A wheel arm on a tracked carrier needs a fixed journal to swing on. The journal is clamped to a 12 mm steel side plate, whose outer face is the datum.

- The plate has a ring groove, 30 mm outside, 20 mm inside and 3 mm deep, round an M12 thread.
- An M12 x 40 countersunk screw, head 26.9 mm across, clamps the journal with 35 kN. It must use the plate's full thread.
- The arm brings two lined bushes with a bore of about 30.03 mm. Over their 42 mm flanges they measure 23 mm, starting at the datum.
- The arm must swing freely through 18° but not slide off.
- The wheel puts up to 113 N m of tilting moment on the clamped joint.
- Mud and damp; 800 a year.

The tilting moment decides the foot. It is a ring, 30 mm outside and 21 mm inside, standing 3 mm deep in the groove. Under 35 kN it opens only at 35,000 x (30² + 21²) / (8 x 30), about 195 N m, against 113 N m. Inside the ring, the end is relieved to 0.5 mm above the datum, so the load stays on the ring and not on the threaded island.

The stem is 29.94 mm before plating, for a running fit in the bushes. It is 23.4 mm long above the datum, which gives the arm 0.4 mm of float under a 40 mm head. The head is 3.6 mm thick, and its countersink runs on into the stem. That keeps the screw low enough to pass through all 12 mm of plate.

I turn it from C45. Stem, foot and the face that sets the float are cut in one chucking, so they run true. Zinc plating follows.

CAD program (CadQuery, mm):

```python
"""Pivot sleeve. Its screw clamps its foot in the side plate, whose outer face is z = 0; the arm floats under its head."""

import cadquery as cq

LEAD_IN = 0.5
ARM_T = 19
PIVOT_D, PIVOT_PLAY, PIVOT_FLOAT, PIVOT_BORE, PIVOT_HEAD_D, PIVOT_HEAD_T = 30, 0.06, 0.4, 13, 40, 3.6
COUNTERSINK_D = 26.9
FOOT_BORE, FOOT_SEAT, FOOT_RELIEF = 21, 3, 0.5
BUSH_FLANGE_T = 2
PIVOT_L = ARM_T + 2 * BUSH_FLANGE_T + PIVOT_FLOAT

stem = PIVOT_D - PIVOT_PLAY
pivot = (
    cq.Workplane("XY", origin=(0, 0, -FOOT_SEAT))
    .circle(stem / 2)
    .extrude(FOOT_SEAT + PIVOT_L)
    .faces("<Z")
    .edges()
    .chamfer(LEAD_IN)
    .faces(">Z")
    .workplane()
    .circle(PIVOT_HEAD_D / 2)
    .extrude(PIVOT_HEAD_T)
    .faces(">Z")
    .edges()
    .chamfer(LEAD_IN)
    .faces(">Z")
    .workplane()
    .cskHole(PIVOT_BORE, COUNTERSINK_D, 90)
    .faces("<Z")
    .workplane()
    .hole(FOOT_BORE, FOOT_SEAT + FOOT_RELIEF)
)

result = pivot
```
